A drone's fuel tank stands in a tray on the tail and must not lift or rattle, in flight or in the van. Two holders, 76 mm either side of the tank's middle, keep it down.

- The tank is 176 mm long in the holder's direction and 95 mm high.
- Each holder stands on two pads of the tray, 9.5 mm above the tank's underside. An M4 screw goes down through each pad, 101 mm from the tank's middle.
- A foam strip 20 mm wide, 120 mm long and 6 mm thick lies between holder and tank, and should work squeezed to 4 mm.
- The tank pushes up on each holder with up to 40 N.
- The tank comes off for cleaning.
- Petrol splashes, rain.
- 100 holders a year.

A strap over the tank with a foot at each end needs only two screws and lifts off with them. I cut it from 3 mm 5052 and bend it four times to a hat section, feet first. Its width of 20 mm matches the foam.

Inside it is 178.4 mm long, which leaves 1.2 mm at each end of the tank. The inner height is 95 + 4 − 9.5 = 89.5 mm, so the foam is squeezed to 4 mm when the feet are screwed down, provided that the top stays straight; no adjustment is needed.

The top is the weakest place. Taken as simply supported, with 40 N spread over the foam, it bends with about 1.2 N·m. On 30 mm³ that is about 40 MPa, well under the yield of about 190. The 4.5 mm foot holes lie on the screws' axes.

Stiffness sets the thickness, not strength. A top of 1.5 mm sheet bears the load, at about 160 MPa, but is too limp to keep the tank down: under the same 40 N its middle bows up by about 10 mm, and still by nearly 4 mm if the legs hold its ends, but the foam is squeezed by only 2 mm. At 3 mm the bow is between 0.5 and 1.3 mm, less than the squeeze, so the foam keeps its hold on the tank. The foot holes lie close to the bends of the thicker sheet and are drilled after bending.

The part in CadQuery (millimetres):

```python
"""Tank strap, z from the underside of its feet, which is 9.5 above the tank's underside."""

import cadquery as cq

CLEAR = {2.5: 2.9, 3: 3.4, 4: 4.5, 5: 5.5, 6: 6.6}
TANK = (200, 176, 95)
STRAP_W = 20
STRAP_T = 3  # for stiffness: the top must bow by less than the foam's squeeze
STRAP_FOOT = 22
STRAP_HOLE = 13
CRADLE_T = 2.5
CRADLE_H = 12
STRAP_SCREWS = [(0, b * (TANK[1] / 2 + STRAP_HOLE)) for b in (-1, 1)]
TANK_PLAY = 1.2
PAD_GAP = 4


def both_sides(half):
    """An outline from its right half."""
    return half + [(-y, z) for y, z in reversed(half)]


STRAP_SEAT = CRADLE_H - CRADLE_T  # above the tank's underside


def make_tank_strap():
    t, half, high, toe = STRAP_T, TANK[1] / 2 + TANK_PLAY, TANK[2] + PAD_GAP - STRAP_SEAT, TANK[1] / 2 + STRAP_FOOT

    def inside_bend(e):
        c = e.Center()
        return abs(c.y) < toe - 1 and t - 0.1 < c.z < high + 0.1

    def outside_bend(e):
        c = e.Center()
        return abs(c.y) < toe - 1 and (c.z < 0.1 or c.z > high + t - 0.1)

    strap = (
        cq.Workplane("YZ")
        .polyline(both_sides([(half, high), (half, 0), (toe, 0), (toe, t), (half + t, t), (half + t, high + t)]))
        .close()
        .extrude(STRAP_W / 2, both=True)
    )
    strap = strap.edges("|X").filter(inside_bend).fillet(t)
    strap = strap.edges("|X").filter(outside_bend).fillet(2 * t)

    holes = cq.Workplane("XY").pushPoints(STRAP_SCREWS).circle(CLEAR[4] / 2).extrude(t)
    return strap.cut(holes)  # drilled after bending


result = make_tank_strap()
```
